- One hand-operated part that raises a lantern's globe with a thumb and keeps it raised.
- Datum: its pivot line, level, running left to right; sideways distances from the lantern's centre.
- Pivots: 2.7 mm holes in two plates 1.21 mm thick, at 42.2 to 43.4 mm left and 53.5 to 54.7 mm right. The plates are slid on from the right-hand end before they are fixed.
- Globe hinge: an eye 20 mm wide and 2.8 mm in bore, 24.4 mm in front of and 10.4 mm below the pivot line at rest. It must rise about 21 mm.
- Catch: on the left plate, about 37 mm behind the pivot line. It holds whatever passes 47.6 mm left after 46.5° of turn, and has a ramp that pushes it aside on the way in.
- Stop at 49°.
- Thumb force up to 20 N; the globe resists with about 12 N.
- Outdoors. 200,000 a year.

Crank, pivots and thumb lever all lie along one path, so a single bent wire can be all three, with no joints to make. It is 2.5 mm wire.

The hinge's position gives a crank of 26.5 mm, drooping 23° at rest. Turned 46.5° it rises 26.5 × (sin 23° + sin 23.5°) = 21 mm. Nearly equal angles below and above level keep its fore-and-aft movement small.

The lever is 59 mm long and leans 48° back, which puts it just past level at the catch. It needs about 12 × 26.5 / 59 = 5 N before friction. A 20 N push bends it to 20 × 59 / 1.53 = 770 MPa, and it must spring aside over the ramp, so it is spring steel, tinned and then baked.

The main bends have a 4 mm radius, gentle enough for the plates' 2.7 mm holes to pass. Bends close to both sides of the left plate locate the wire sideways. The lever's end is folded back to a loop about 11 mm wide for the thumb, and the right-hand end turns down 11 mm.

The model, in CadQuery:

```python
"""Lifter."""

from math import cos, radians, sin, tan
import cadquery as cq

LIFT_D = 2.5
LIFT_BEND = 4
CRANK, CRANK_DROOP, CRANK_X, LEVER, LEVER_LEAN, LEVER_X, THUMB_W, TAIL_X, TAIL = 26.5, 23, 39, 59, 48, -47.6, 8.4, 58, 11
THUMB_SET = 4
THROW = cq.Vector(0, -cos(radians(CRANK_DROOP)), -sin(radians(CRANK_DROOP))) * CRANK
LEAN = cq.Vector(0, sin(radians(LEVER_LEAN)), cos(radians(LEVER_LEAN)))
THUMB = cq.Vector(-1, LEAN.z * THUMB_SET / THUMB_W, -LEAN.y * THUMB_SET / THUMB_W)
LIFTER = [(TAIL_X, 0, -TAIL, 0), (TAIL_X, 0, 0, LIFT_BEND), *[(x, THROW.y * part, THROW.z * part, bend) for x, part, bend in (
    (CRANK_X, 0, LIFT_BEND), (CRANK_X - 1, 0.78, 4), (16, 1, 8), (-16, 1, 8), (1 - CRANK_X, 0.78, 4), (-CRANK_X, 0, LIFT_BEND))],
    *[(*(cq.Vector(LEVER_X, 0, 0) + LEAN * out + THUMB * x).toTuple(), bend) for x, out, bend in (
        (0, 0, LIFT_BEND), (0, LEVER, 4), (THUMB_W, LEVER, 4), (THUMB_W, LEVER - 11, 4), (LIFT_D + 0.6, LEVER - 16, 0))]]


def line(rows):
    """Straights and arcs through the rows."""
    points = [cq.Vector(*row[:3]) for row in rows]
    edges = []
    start = points[0]
    for before, corner, after, row in zip(points, points[1:], points[2:], rows[1:]):
        bend = row[3]
        back = (before - corner).normalized()
        ahead = (after - corner).normalized()
        half = back.getAngle(ahead) / 2
        setback = bend / tan(half)
        arc_start = corner + back * setback
        arc_mid = corner + (back + ahead).normalized() * (bend / sin(half) - bend)
        arc_end = corner + ahead * setback
        edges.append(cq.Edge.makeLine(start, arc_start))
        edges.append(cq.Edge.makeThreePointArc(arc_start, arc_mid, arc_end))
        start = arc_end
    edges.append(cq.Edge.makeLine(start, points[-1]))
    return cq.Wire.assembleEdges(edges)


result = (
    cq.Workplane("XY", origin=LIFTER[0][:3])
    .circle(LIFT_D / 2)
    .sweep(line(LIFTER), transition="transformed")
)
```
